Each relay coil ends in two solder tags, 600,000 a year, which join its fine winding wire to a thicker connecting wire. A tag is moulded into the lower edge of the bobbin's plastic flange. From that edge, the plastic is 2.35 mm thick and 6 mm deep; the tag's mid-plane lies 1.2 mm from the rear face, and tags stand at 5.5 mm either side of centre in a flange that ends at 7.5 mm. Below the edge there is 6.8 mm to the deck. The winding's end, twisted to 0.4 mm, and an AWG26 wire are both soldered on. Current is only 0.067 A, but the tag must not pull out or loosen when soldered.

At 0.067 A the current decides nothing here; handling and anchoring do. The tag is blanked from 0.8 mm brass, stiff enough to wrap a wire on, and tinned for soldering. In 2.35 mm of plastic that leaves about 0.75 mm over each face.

The buried part is 2.8 mm long: a neck 1.4 mm wide, then a head 2.4 mm wide. Plastic fills in beside the neck and locks the head, so the tag stays put even if solder heat softens the bond.

Outside, the tag widens to 2.8 mm and projects 3 mm, room for both wires side by side. The step from neck to blade sits at the plastic's edge and sets the depth. Rounded corners spare the fine wire. The piece is flat and symmetrical, so either face can go up in the mould.

The model, in build123d:

```python
"""Coil tag."""

from build123d import *

PLAY = 0.2
TAG_W = 1.4
TAG_T = 0.8
TAG_IN = 2.8
TAG_OUT = 3


def span(xs, ys, mode=Mode.ADD, r=0):
    """A rectangle between two x and two y, with corner radius r."""
    w, h = abs(xs[1] - xs[0]), abs(ys[1] - ys[0])
    with Locations((sum(xs) / 2, sum(ys) / 2)):
        return RectangleRounded(w, h, r, mode=mode) if r else Rectangle(w, h, mode=mode)


def about(half, middle=0):
    return middle - half, middle + half


with BuildPart() as tag:
    with BuildSketch():
        span(about(TAG_W / 2), (0, TAG_IN))
        span(about(TAG_W - PLAY), (TAG_IN - 1.2, TAG_IN), r=0.4)  # head that anchors it in the moulding
        span(about(TAG_W), (-TAG_OUT, 0), r=0.4)
    extrude(amount=TAG_T / 2, both=True)

result = tag.part
```
